Please design the removable plate that carries sample vials in an autosampler. Vials are 11.6 mm across and 32 mm high, with 1 mm glass floors. Each plate must hold at least 45.

Its base is the standard microplate footprint, 127.76 x 85.48 mm. It lies on a cooled metal floor, among 3 mm pins that stand straight for 3 mm. One pin marks position A1: its centre is 4.2 mm in from the long edge and 0.9 mm in from the short edge, so a plate put in the wrong way round must not seat. The needle's tip stops 3.8 mm above the metal floor and must not touch glass. Cold has to reach the vials from below. Solvents get spilled, and users lift vials out by hand. We need 6,000 a year.

Polypropylene resists the solvents, and 6,000 a year pay for a mould. At 13.2 mm pitch the footprint takes 6 x 9 = 54 vials.

The wells are square with rounded corners, 11.8 mm wide at the floor and 12.2 at the top for draft. That leaves 1.0 to 1.4 mm of wall between them. Where four wells meet, though, corner radii of 3 mm would leave posts 4.1 to 4.5 mm thick, three to four times the walls, which would sink and could warp the plate in moulding. The wells' corner radius is therefore 1 mm, and that of the block round them 2.4 mm; the posts are then 2.4 to 2.8 mm thick, still 2 to 2.4 times the walls. The plate is 20 mm high, so 13 mm of each vial stands out for the fingers.

Each vial rests on a ledge 1.2 mm thick round a 3 mm hole, which drains spills. The cold comes up through the ledge: its 99 mm2 of polypropylene under the glass (0.2 W/mK) pass 16 mW/K at best, and the air in the hole (7 mm2, 0.025 W/mK) next to nothing. An 8 mm hole would leave only 55 mm2 of ledge, and let 10 mW/K through in all. The inside of the glass is then 2.2 mm up, 1.6 mm below the needle.

A flange 2.4 mm high forms the footprint and lies within the pins' straight length. Its A1 corner is cut by 8 mm and clears the marking pin by 0.5 mm. The block's corner stands 0.4 mm out of this cut, 1.3 mm clear of the pin. The other corners have 3 mm radii and would land on it.

CAD program (CadQuery, mm):

```python
"""Vial plate."""

import cadquery as cq

PLATE_L = 127.76
PLATE_W = 85.48
VIAL_PITCH = 13.2
VIAL_D = 11.6
WELL_FLOOR = 1.2
PLATE_H = 20
PLATE_FLANGE = 2.4
A1_CHAMFER = 8


def oblong(u, v, radius):
    return cq.Sketch().rect(u, v).vertices().fillet(radius).reset()


def slab(u, v, depth, radius, shrink):
    """A rounded rectangle drawn upwards; its far end is smaller by shrink all round."""
    end = oblong(u - 2 * shrink, v - 2 * shrink, radius - shrink)
    return (
        cq.Workplane("XY")
        .placeSketch(oblong(u, v, radius), end.moved(cq.Location(cq.Vector(0, 0, depth))))
        .loft(ruled=True)
    )


# The room for a vial
well = slab(VIAL_D + 0.2, VIAL_D + 0.2, PLATE_H - WELL_FLOOR, 1, -0.2)  # larger corner radii would leave thick posts where four wells meet
well = well.translate((0, 0, WELL_FLOOR)).val()

plate = (
    cq.Workplane("XY")
    .rect(PLATE_W, PLATE_L)
    .extrude(PLATE_FLANGE)
    .edges("|Z and <X and <Y")
    .chamfer(A1_CHAMFER)
    .edges("|Z and (>X or >Y)")
    .fillet(3)
    .union(slab(6 * VIAL_PITCH + 1.6, 9 * VIAL_PITCH + 1.6, PLATE_H, 2.4, 0.2))
)

# The room for 54 vials, and the hole under each
plate = (
    plate.rarray(VIAL_PITCH, VIAL_PITCH, 6, 9)
    .eachpoint(lambda spot: well.moved(spot), combine="cut")
    .rarray(VIAL_PITCH, VIAL_PITCH, 6, 9)
    .circle(3 / 2)
    .cutBlind(WELL_FLOOR)  # it drains spills; the ledge round it passes the cold
)

result = plate
```
